- Two of these, joined end to end, push wet metal chips along a trough and into a chute.
- Datum: the outer face of the machine's right wall; distances run left along the auger's axis.
- Drive: a hub 59.8 mm across, reaching from 15 to 145 mm. The gear motor turns either way at 20 rpm with 90 N m, briefly 160.
- Trough: floor 52 mm below the axis, as far as the left wall at 3,880 mm.
- Chute: 108.3 mm bore, straight from 3,888 to 4,146 mm, then it bends upward. The auger must reach well into the straight part but not the bend.
- There is no bearing at the far end.
- Long, tangled chips must not wind themselves up on it.
- Quantity: 80 a year.

With no shaft in the middle, chips have nothing to wrap round, so the auger is an open coil. It is 100 mm across outside and 60 mm inside, which slips over the hub for welding.

The bar is 20 mm deep, wound on edge, and 16 mm thick measured along the axis; the helix climbs at 27°, so the bar itself is 14.3 mm thick. The coil carries the motor's torque as bending, which the slope trims by as much as the thickness, so the sum keeps the 16: 90,000 / (16 x 20² / 6) = 84 N/mm², or 150 at the brief peak. S355 bears that and welds well.

Pitch is 128 mm, so chips move at most 20 x 0.128 = 2.6 m/min. Sixteen turns make 2,048 mm. Two lengths, butt-welded and starting at 35 mm, end at about 4,139 mm, counting half the bar's thickness. That puts nearly two turns in the chute and stops about 7 mm short of its bend. Over 32 turns, a pitch 0.25 mm too long would use that up, so if the welded coil comes out longer, its far end is cut back to 4,139 mm.

The helix is right-handed; turned anticlockwise as seen from the motor, it pushes chips away from it. Without an end bearing it rests on the trough and will wear there.

CAD program (CadQuery, mm):

```python
"""Auger coil.

Z runs left along the auger's axis, away from the motor. z = 0 lies 35 mm from
the right wall's outer face, or 2,083 mm for the second length.
"""

import cadquery as cq

RIGHT = (1, 0, 0)
BACK = (0, 1, 0)
AUGER_D = 100
AUGER_BAR = (20, 16)
AUGER_PITCH = 128
AUGER_TURNS = 16

helix_r = (AUGER_D - AUGER_BAR[0]) / 2
turn = cq.Wire.makeHelix(AUGER_PITCH, AUGER_PITCH, helix_r).Edges()[0]
path = cq.Wire.assembleEdges(
    [turn.moved(cq.Location((0, 0, k * AUGER_PITCH))) for k in range(AUGER_TURNS)]
)

coil = (
    cq.Workplane(cq.Plane(origin=(helix_r, 0, 0), xDir=RIGHT, normal=BACK))
    .rect(*AUGER_BAR)
    .sweep(cq.Workplane(obj=path), isFrenet=True, transition="transformed")
)

result = coil
```
